A carriage with a robot arm drives itself along a floor track by a pinion. This part is one length of the toothed line that the pinion runs on. Heights are from the seat, depths from the pitch line.

- Pinion: module 4, 24 straight teeth, 20°, 40 mm wide, its lower face level with the seat.
- Seat: milled flat, with a rib 4 mm high whose face lies 36 mm behind the pitch line.
- The seat has nine M12 threads, 21 mm behind the pitch line and 250 mm apart about the middle.
- Lengths follow each other every 2,111.15 mm (168 pitches); the pinion must cross the joints.
- A sensor pin with a 4 mm tip comes down to 40 mm height, 8.5 mm behind the pitch line and 125 mm from the middle. It must find a mark there.
- The carriage passes 60 mm above the seat.
- Force along the track: 5.3 kN running, 12 kN peak.
- Chips and coolant mist; 1,200 a year.

The tooth line must carry 12 kN and continue over every joint. I make it from C45 square bar, finished to 40 x 40 mm, which fills the space from rib to tooth tip and matches the pinion's width.

With the whole peak on one tooth's tip, the root, 9.8 mm thick, bends at about 170 MPa. The teeth are induction hardened against wear. This bends the bar, so it is straightened, then ground on its four sides and its flanks.

Each end is cut in the middle of a tooth gap, and the bar is 1 mm short of 168 pitches. No tooth is split, and there is room to set one length to the next. The nine holes are 13.5 mm for the same reason. At 48 kN a screw and a friction of 0.15 they hold 65 kN, so no dowel is needed. The holes leave 9 mm of steel behind the tooth roots. The sensor's mark is a dimple 5 mm across.

The model, in build123d:

```python
"""Rack. Its pitch line is the y axis, and its teeth point along x; straight teeth"""

import math
from collections import namedtuple
from build123d import *

Z = Vector(0, 0, 1)
HERE = Location()


def grid(xs, ys):
    return [(x, y) for x in xs for y in ys]


def spaced(count, pitch, middle=0.0):
    return [middle + (k - (count - 1) / 2) * pitch for k in range(count)]


CLEARANCE = {3: 3.4, 4: 4.5, 5: 5.5, 6: 6.6, 8: 9, 10: 11, 12: 13.5, 16: 17.5, 20: 22, 24: 26}
RACK_MODULE = 4
RACK_TEETH = 168
RACK_BAR = 40
RACK_X = 295
RACK_SCREW_X = 316
RACK_PITCH = math.pi * RACK_MODULE
BAY = RACK_TEETH * RACK_PITCH
RACK_LENGTH, RACK_MARK_X = BAY - 1, 303.5
BACKLASH = 0.04  # of each gear, in modules
Drilling = namedtuple("Drilling", "at along d depth tap thread ream pitch", defaults=(0, 0, 0, 0))


def point(place, *xyz):
    return (place * Pos(*xyz)).position


def way(place, v=Z):
    return point(place, *v) - place.position


def holes(place, spots, d, depth, ream=0):
    """Holes that go down from the plane of place."""
    return [Drilling(point(place, *s), -way(place), d, depth, ream=ream) for s in spots]


def spun(profile, place=HERE):
    """The solid that a profile of (radius, z) sweeps about the z of place."""
    return place * Solid.revolve(Face(Wire.make_polygon([(r, 0, z) for r, z in profile])), 360, Axis.Z)


def block(xs, ys, zs, place=HERE, mode=Mode.ADD):
    add(place * Pos(xs[0], ys[0], zs[0]) * Solid.make_box(xs[1] - xs[0], ys[1] - ys[0], zs[1] - zs[0]), mode=mode)


def drill(drillings):
    """Cuts the holes, each with its drill's point; threads are plain."""
    bits = []
    for h in drillings:
        wide, deep = (h.tap, h.thread) if h.tap else (h.ream, h.depth)
        profile = [(0, 0), *([(wide / 2, 0), (wide / 2, deep), (h.d / 2, deep)] if wide else [(h.d / 2, 0)]), (h.d / 2, h.depth), (0, h.depth + 0.3 * h.d)]
        bits.append(spun(dict.fromkeys(profile), Plane(h.at, z_dir=h.along).location))
    add(bits, mode=Mode.SUBTRACT)


RACK_YS = spaced(9, 250)
RACK_TOP = Pos(0, 0, RACK_BAR)
RACK_HOLES = [*holes(RACK_TOP, grid([RACK_X - RACK_SCREW_X], RACK_YS), CLEARANCE[12], RACK_BAR + 1),
              *holes(RACK_TOP, [(RACK_X - RACK_MARK_X, 125)], 5, 1)]  # the last is the dimple for the carriage's sensor pin

pitch, lean = math.pi * RACK_MODULE, math.tan(math.radians(20))
half = pitch / 4 + BACKLASH * RACK_MODULE / 2
gap = [(RACK_MODULE, half + RACK_MODULE * lean), (-1.25 * RACK_MODULE, half - 1.25 * RACK_MODULE * lean)]
with BuildPart() as p:
    block((RACK_MODULE - RACK_BAR, RACK_MODULE), (-RACK_LENGTH / 2, RACK_LENGTH / 2), (0, RACK_BAR))
    with BuildSketch():
        with GridLocations(0, pitch, 1, RACK_TEETH + 1):
            Polygon(*gap, *((x, -y) for x, y in gap[::-1]), align=None)
    extrude(amount=RACK_BAR, dir=Z, mode=Mode.SUBTRACT)
    drill(RACK_HOLES)

result = p.part
```
